Each running wheel of a ceiling-rail vehicle turns on its own short axle, held at one end in an aluminium block. Please design the axle; we need 3,200 a year.

Measure from the block's wheel-side face. The block is 12 mm thick, with a 12.00 mm bore right through. The wheel brings two ball bearings, 12 bore and 6 wide, with a 7 mm sleeve between their inner rings. The first bearing must start 2 mm from the block, so that the hub runs clear of it. The wheel's middle lies at 13 mm.

At worst one wheel carries half the vehicle, 475 N across the axle. The fitter must be able to take the wheel off with hand tools and leave the axle in place. For that the axle may reach no further than 26 mm. The vehicle is wiped with alcohol.

The axle is a cantilever with a fixed end and a removable wheel, so the two ends get different fits. It is turned from 303 stainless bar, which needs no plating.

The 12 mm long root is 12.04 mm across, a press fit in the 12.00 bore, with a 1 mm long lead. A collar 15 mm across and 2 mm thick seats against the block and sets the first bearing's place. From there the shaft is 11.985 mm across, within 0.005 mm either way. A plain 12.00 mm would be too tight for bearings that must slide: their bores may be up to 0.008 mm under 12, and would bind by as much. At 11.98 to 11.99 mm they have at least 0.002 mm of play.

Their stack is 6 + 7 + 6 = 19 mm long. Right behind it comes a groove of 11.5 mm diameter and 1.1 mm width for a standard 12 mm circlip. Removing that one ring frees the wheel. The axle ends 24 mm from the block, within the 26 allowed.

Bending is greatest at the block: 475 N × 13 mm gives 36 MPa, far below yield. The groove lies beyond both bearings, where the load no longer bends the shaft.

CAD program (CadQuery, mm):

```python
"""Stub axle. Origin on the collar's face toward the wheel; the short end is pressed into its block."""

import math
import cadquery as cq

BEARINGS = {"685": (5, 11, 5), "686": (6, 13, 5), "608": (8, 22, 7), "6901": (12, 24, 6), "6004": (20, 42, 12)}
GROOVE_W = 1.1
SHAFT_GROOVE_D = 11.5
CENTRE_HOLE = 2.2
WHEEL_W = 22
BLOCK_T = 12
AXLE_COLLAR, AXLE_GRIP, WHEEL_SPACER = 2, 0.04, 7
AXLE_SEAT_D = 11.985  # within 0.005 either way: the bearings slide on it, and their bores may be as small as 11.992


def centred(z):
    """The last corners of a profile whose end has a centre hole."""
    return [(CENTRE_HOLE * math.tan(math.radians(30)), z), (0, z - CENTRE_HOLE)]


WHEEL_STACK = 2 * BEARINGS["6901"][2] + WHEEL_SPACER

back, end, shank, groove = -AXLE_COLLAR - BLOCK_T, WHEEL_W, 6 + AXLE_GRIP / 2, SHAFT_GROOVE_D / 2
seat = AXLE_SEAT_D / 2

result = (
    cq.Workplane("XZ")
    .polyline([(0, back), (5.5, back), (shank, back + 1), (shank, -AXLE_COLLAR), (7.5, -AXLE_COLLAR), (7.5, 0), (seat, 0),
               (seat, WHEEL_STACK), (groove, WHEEL_STACK), (groove, WHEEL_STACK + GROOVE_W), (seat, WHEEL_STACK + GROOVE_W),
               (seat, end - 0.5), (5.5, end), *centred(end)])
    .close()
    .revolve(360, (0, 0, 0), (0, 1, 0))
)
```
